- Carries a fine mesh, and the coffee grounds on it, above the drain of a brew kettle. Liquid must pass freely.
- Datum: the pot's axis. The pot's bore is 350 mm.
- Mesh: 344 mm across and 0.4 mm thick, spot welded on top.
- Edge: a soft channel grips the outer 5 mm of this part and the mesh together. It is made for 1.4 mm in all, and fills the gap to the wall.
- Below: five wire legs are welded on, centred 130 mm from the datum and evenly spaced. Each has two feet of 5 mm wire, and spans 110 mm square to the radius.
- Load: 350 N spread over the top, when a clogged bed drains.
- The drain's bore is 15 mm.
- 100 °C, coffee acids, cleaners; lifted out by hand.
- 10,000 a year.

The mesh stops the grounds; this plate only has to hold it flat and let the liquid through. The channel leaves 1.0 mm for its thickness, and it matches the mesh at 344 mm, 3 mm short of the wall all round.

Holes of 2.5 mm stand in a staggered field at 5.5 mm pitch, about 3,200 of them. They open 17 percent of the disc, some 90 times the drain's area, and leave 3 mm of metal between neighbours. At two and a half times the sheet's thickness they are easy on the punches.

The outermost holes are centred up to 164 mm from the middle. That leaves a plain rim of nearly 7 mm, so the channel grips unbroken metal.

The material is 304, punched row by row on a turret press and brushed free of burrs. Under 350 N I estimate 2 mm of sag and 176 MPa between the holes. 304 yields at 205 MPa cold, but only at about 170 at 100 °C, so the plate as drawn is some 6 MPa too weak for hot brew. Before it is made, the sheet must go up to 1.2 mm, which brings the stress down to 176 / 1.2² = 122 MPa, and the channel must be made for 1.6 mm in all. The thicker plate is still to be tested, hot.

The model, in CadQuery:

```python
"""False bottom."""

from math import radians, sin, sqrt
import cadquery as cq

SCREEN_D, SCREEN_T, SCREEN_HOLE, SCREEN_PITCH, SCREEN_FIELD = 344, 1, 2.5, 5.5, 328


def screen_rows():
    """(y, number of holes) of each row of the staggered field; every row is centred on x = 0."""
    step = SCREEN_PITCH * sin(radians(60))
    last = int(SCREEN_FIELD / 2 / step)
    rows = [(k, sqrt((SCREEN_FIELD / 2) ** 2 - (k * step) ** 2) / SCREEN_PITCH) for k in range(-last, last + 1)]
    return [(k * step, 2 * int(reach + 0.5) if k % 2 else 2 * int(reach) + 1) for k, reach in rows]


holes = [((i - (count - 1) / 2) * SCREEN_PITCH, y)
         for y, count in screen_rows() for i in range(count)]

result = (
    cq.Workplane("XY")
    .circle(SCREEN_D / 2)
    .pushPoints(holes)
    .circle(SCREEN_HOLE / 2)
    .extrude(SCREEN_T, clean=False)
)
```
